The suction head of a panel loader needs two long bars, each carrying a row of up to 15 cups. Measured from a bar's left end, four cross arms 40 mm wide meet its underside at 343, 781, 1,365 and 1,803 mm, with one M6 screw each. The cups hang at 104, 187 and 270 mm, and then every 146 mm up to 2,022 mm. Their holders bear on the bar's vertical side, 30 mm from the cups' axes. Each has one M6 screw and must not turn. Dealers should be able to shift cups along the bar. A pressed-in plastic cap covers each end. With the heaviest panel, 14 cups on one bar pull down with 37 N each on average. The head is raised with every panel, so weight counts. We use 200 bars a year.

Shifting the cups calls for a continuous fixing rather than a row of holes. A 30 x 30 mm slotted aluminium profile has a slot of 8 mm size in each face. The lower one takes the arms' slot nuts; the side one takes the holders' nuts and can guide a key on each holder, so that it cannot turn. No hole has to be drilled.

The bar is 2,105 mm long, which carries it 83 mm past the last cup. The largest moment is at the first arm, where three cups hang on the free end: 37 N x (239 + 156 + 73) mm = 17 N m, a light load for this section. The hollowed profile in 6063-T6 keeps the moving weight down. Sawing to length is the only operation: the end caps press into the core hole and cover the cut edges.

CAD program (FreeCAD, mm):

```python
"""Cup bar. It lies along x with the origin in its middle, so its left end is at x = -1052.5."""

import FreeCAD as App
import Part
from FreeCAD import Vector

SLOT_MOUTH, SLOT_LIP, SLOT_WIDTH, CORE_D = 8.2, 2.2, 16.4, 6.8  # slot 8 aluminium profiles
BAR_X = (-990, 1115)  # both ends, from the loader's middle; only the length between them counts here


def slot_profile(cell):
    """Outline of a slotted aluminium profile of one square cell."""
    depth = 9 if cell == 30 else 12
    half = [(SLOT_MOUTH / 2, 0), (SLOT_MOUTH / 2, SLOT_LIP), (SLOT_WIDTH / 2, SLOT_LIP), (SLOT_WIDTH / 2, depth - 4.3), (3.9, depth)]
    slot = [(-a, d) for a, d in half] + half[::-1]
    side = [(-cell / 2 + 1, -cell / 2)] + [(a, d - cell / 2) for a, d in slot] + [(cell / 2 - 1, -cell / 2)]
    outline = []
    for k in range(4):
        outline += side
        side = [(-v, u) for u, v in side]  # a quarter turn
    return outline


def extrusion(cell, length):
    points = [Vector(-length / 2, y, z) for y, z in slot_profile(cell)]
    face = Part.Face(Part.makePolygon(points + points[:1]))
    core = Part.makeCylinder(CORE_D / 2, length, Vector(-length / 2, 0, 0), Vector(1, 0, 0))
    return face.extrude(Vector(length, 0, 0)).cut(core)


bar = extrusion(30, BAR_X[1] - BAR_X[0])

result = bar
Part.show(result)
```
